- This is the middle section of a micro servo's body. It encloses the motor and carries off about 0.8 W of its heat.
- Datum: centre of the lower end face, z up. Covers meet it at z = 0 and z = 11.3; their outline is 22.8 x 12 mm with 1 mm corners.
- Motor: 10 mm diameter with flats 8 mm apart facing ±x, upright at x = 5.6. Adhesive 0.1 mm thick joins its round sides to this part.
- Potentiometer: 8.4 mm along x, 7 mm across, at x = -5.4. Posts beside it reach y = ±4.83.
- The lower cover's lip, 21.75 x 10.95 mm, enters 0.7 mm. A plate of the same size, 0.8 mm thick, lies in the upper end, 0.05 mm below the face.
- Four 1.2 mm screws pass through at x = ±9.9, y = ±4.5, and clamp the body.
- Air is -20 to 60 °C. The outside shows the brand's orange.
- 60,000 a year.

Heat and colour both point to anodised aluminium. The section is the same over most of the height, so at 60,000 a year I extrude it in 6063 and saw slices. Milling is left for the ends.

The room is a slot 10.2 mm wide. One of its round ends is centred on the motor, which leaves the 0.1 mm for adhesive. Cut off at 20.8 mm long, it leaves walls of 0.9 mm at the sides and 1.0 mm at the ends.

The screws run in 1.4 mm ports that open into the room through 0.95 mm slots. Open ports need no thin cores in the die, and a 1.2 mm screw can't slip out through the slot.

Each end gets a rebate of 21.9 x 11.1 mm, 0.85 mm deep. It locates lip and plate with 0.075 mm to spare on each side, and leaves a rim of 0.45 mm.

CAD program (CadQuery, mm):

```python
"""Middle case."""

import cadquery as cq

BODY_L = 22.8
BODY_W = 12
CORNER_R = 1
CASE_H = 11.3
ROOM_L, ROOM_W = 20.8, 10.2  # inside of middle case and bottom cover
REBATE_L, REBATE_W, REBATE_R, REBATE_DEPTH = 21.9, 11.1, 1.1, 0.85  # in both ends of the middle case
SCREW_X, SCREW_Y = 9.9, 4.5
SCREW_CLEAR_D = 1.4
PORT_SLOT = 0.95  # opening of the extruded screw ports
SCREW_PLACES = [(sx * SCREW_X, sy * SCREW_Y) for sx in (-1, 1) for sy in (-1, 1)]
CENTRES, MOTOR_CENTRES = 6, 5
OUT_X = -5.4
PIN_X = OUT_X + CENTRES
MOTOR_X = PIN_X + MOTOR_CENTRES


def rounded_block(length, width, radius, height):
    """A block standing on the XY plane, with rounded upright edges."""
    return cq.Workplane("XY").rect(length, width).extrude(height).edges("|Z").fillet(radius)


def room():
    """The inside of the case, with round ends that cradle the motor."""
    ends = cq.Workplane("XY").rect(ROOM_L, BODY_W).extrude(CASE_H)
    return cq.Workplane("XY").slot2D(2 * MOTOR_X + ROOM_W, ROOM_W).extrude(CASE_H).intersect(ends)


def screw_port(x, y):
    """A screw port, open towards the room."""
    inward = (MOTOR_X * x / SCREW_X - x, -y, 0)
    return (
        cq.Workplane(cq.Plane(origin=(x, y, 0), xDir=inward, normal=(0, 0, 1)))
        .circle(SCREW_CLEAR_D / 2)
        .extrude(CASE_H)
        .moveTo(SCREW_CLEAR_D, 0)
        .rect(2 * SCREW_CLEAR_D, PORT_SLOT)
        .extrude(CASE_H)
    )


# The extrusion, with four open screw ports
case = rounded_block(BODY_L, BODY_W, CORNER_R, CASE_H).cut(room())
for x, y in SCREW_PLACES:
    case = case.cut(screw_port(x, y))

rebate = rounded_block(REBATE_L, REBATE_W, REBATE_R, REBATE_DEPTH)
case = case.cut(rebate).cut(rebate.translate((0, 0, CASE_H - REBATE_DEPTH)))

result = case
```
